Design the near side plate of the fork that carries a manipulator's links and air cylinders. It is welded onto a foot plate.

Positions are in mm ahead of the slewing axis and above the foot:
- upper link pin, 60 across: (50, 935)
- lower link pin, 60 across: (50, 620), to shift 4 each way fore and aft
- upper cylinder shaft, 40 across: (38, 1405), same shift; its cap's M12 screws at (28, 1320) and (91, 1320)
- lower cylinder shaft, 40 across: (50, 410), in a flanged bearing with four M14 bolts on a 102 square
- M16 clamp bolt: (50, 730)

A 300 mm wide plate for the air equipment is welded across the fork's back. It leans 4° forward and starts 200 behind the axis. The foot reaches 200 ahead.

If the air is lost, a stroke stop welded to this plate's front loads it with about 35 kN m at the foot and 50 kN downward. Indoors; 40 a year.

I make it from one 12 mm sheet of S235, laser cut, with its back edge folded on the brake.

At the foot the flat is 338 mm wide before the folded strip begins. On that alone, 35 kN m gives 153 MPa, and the downward load adds about 12. The folded strip then helps. It carries the plate 52 mm further back and turns 80 mm inward, which stiffens the edge and gives the equipment plate a flat seat. The bend has an inner radius of 20 mm. Cut square to the lean, the strip's lower end would rise to 3.6 mm off the foot at the back, too wide a gap to weld well. So I cut the strip 4 mm longer at that end, and trim it level with the plate's foot after folding.

The back follows the 4° lean, so the cheek narrows toward its top at 1,550 mm, where less moment is left.

The upper pin gets a 60.5 mm hole, so a dummy pin can line up both sides for welding. The lower pin and the upper shaft get slots with 4 mm of shift each way. The lower shaft passes freely through a 48 mm hole, as its bearing sits outside. Two 10 mm holes lie low in the plate.

The part in build123d (millimetres):

```python
"""Near cheek. x outward and y up from the foot; z = 0 is the outer face."""

import math
from build123d import *

PIVOT_X, LOWER_Z, PIVOT_GAP = 50, 4300, 315
UPPER_Z = LOWER_Z + PIVOT_GAP
CLEAR = {5: 5.5, 6: 6.6, 8: 9, 10: 11, 12: 13.5, 14: 15.5, 16: 17.5, 20: 22, 24: 26}  # ISO 273, medium
LINK_BEARING = (60, 110, 29.75, 28, 24)  # 32212
FACE_STOCK = 2  # joint faces are milled so far into the plate
COLUMN_TOP = 3200
NECK_TOP = 442
FOOT_Z = COLUMN_TOP + NECK_TOP - FACE_STOCK
FOOT_T = 40
FOOT_TOP = FOOT_Z + FOOT_T
CHEEK_T = 12
CHEEK_R = 20
CHEEK_FRONT, CHEEK_HEEL, CHEEK_TOP, RAKE = 190, -148, 5230, 4
LIP_BACK, LIP_W, LIP_H = 52, 80, 1440  # the cheeks' folded back edge
LIP_SPARE = 4  # it is cut so much longer at its lower end, and trimmed level after folding
CLAMP_DROP = 205
LEVEL_PLAY = 4
UPPER_ANCHOR, LOWER_ANCHOR = (38, 5085), (PIVOT_X, 4090)
CAP_BACK = 65
CAP_SCREWS = [(53, -85), (-10, -85)]
SHAFT_D = 40
UNIT_PITCH = 102
CHEEK_SMALL_HOLE, CHEEK_SMALL_HOLES = 10, [(25, 62), (-25, 62)]  # low in each cheek
PIN_D = LINK_BEARING[0]


def sin(a):
    return math.sin(math.radians(a))


def cos(a):
    return math.cos(math.radians(a))


def square(pitch, x=0, y=0):
    return [(x + a * pitch / 2, y + b * pitch / 2) for a in (-1, 1) for b in (-1, 1)]


def outline(*corners):
    """A polygon; a third number rounds that corner."""
    with BuildSketch() as sketch:
        Polygon(*[c[:2] for c in corners], align=None)
        for x, y, radius in (c for c in corners if len(c) > 2):
            fillet(sketch.vertices().sort_by_distance((x, y, 0))[0], radius)
    return sketch.sketch


def folded(t, r, *path):
    """The section of sheet t thick that lies to the left of the path, with bends of inner radius r."""
    ways = [(Vector(b) - Vector(a)).normalized() for a, b in zip(path, path[1:])]
    right, left = [], []
    for point, a, b in zip(path, [ways[0], *ways], [*ways, ways[-1]]):
        across = Vector(point) + Vector(-a.Y - b.Y, a.X + b.X) * (t / (1 + a.dot(b)))
        turn = a.cross(b).Z
        radii = ((), ()) if abs(turn) < 1e-9 else ((r + t,), (r,)) if turn > 0 else ((r,), (r + t,))
        right.append((*point, *radii[0]))
        left.append((across.X, across.Y, *radii[1]))
    return outline(*right, *left[::-1])


CHEEK_CAP_HOLES = [(UPPER_ANCHOR[0] + x, UPPER_ANCHOR[1] + z - FOOT_TOP) for x, z in CAP_SCREWS]
CHEEK_UNIT_HOLES = square(UNIT_PITCH, LOWER_ANCHOR[0], LOWER_ANCHOR[1] - FOOT_TOP)

top = CHEEK_TOP - FOOT_TOP
shoulder, back = (CHEEK_HEEL + LIP_H * sin(RAKE), LIP_H * cos(RAKE)), UPPER_ANCHOR[0] - CAP_BACK + 5
ledge = (back, shoulder[1] - (back - shoulder[0]) * math.tan(math.radians(RAKE)))
rake = Plane((CHEEK_HEEL, 0, 0), x_dir=(-cos(RAKE), sin(RAKE), 0), z_dir=(sin(RAKE), cos(RAKE), 0))
with BuildPart() as part:
    extrude(rake.offset(-LIP_SPARE) * folded(CHEEK_T, CHEEK_R, (0, 0), (LIP_BACK, 0), (LIP_BACK, LIP_W)), LIP_H + LIP_SPARE)
    split(bisect_by=Plane.ZX, keep=Keep.TOP)  # level with the plate's foot, for the weld
    extrude(outline((CHEEK_HEEL, 0), (CHEEK_FRONT, 0), (CHEEK_FRONT, top, 100), (back, top, 90), (*ledge, 10), shoulder), CHEEK_T)
    with BuildSketch(Pos(0, -FOOT_TOP)):
        with Locations((PIVOT_X, UPPER_Z)):
            Circle(PIN_D / 2 + 0.25)  # a dummy pin lines up both cheeks for welding
        with Locations((PIVOT_X, LOWER_Z)):
            SlotCenterToCenter(2 * LEVEL_PLAY, PIN_D + 1)
        with Locations(UPPER_ANCHOR):
            SlotCenterToCenter(2 * LEVEL_PLAY, SHAFT_D + 0.5)
        with Locations(LOWER_ANCHOR):
            Circle(SHAFT_D / 2 + 4)
    extrude(amount=CHEEK_T, mode=Mode.SUBTRACT)
    with Locations((PIVOT_X, UPPER_Z - CLAMP_DROP - FOOT_TOP)):
        Hole(CLEAR[16] / 2)
    with Locations(*CHEEK_CAP_HOLES):
        Hole(6)
    with Locations(*CHEEK_UNIT_HOLES):
        Hole(CLEAR[14] / 2)
    with Locations(*CHEEK_SMALL_HOLES):
        Hole(CHEEK_SMALL_HOLE / 2)

result = part.part
```
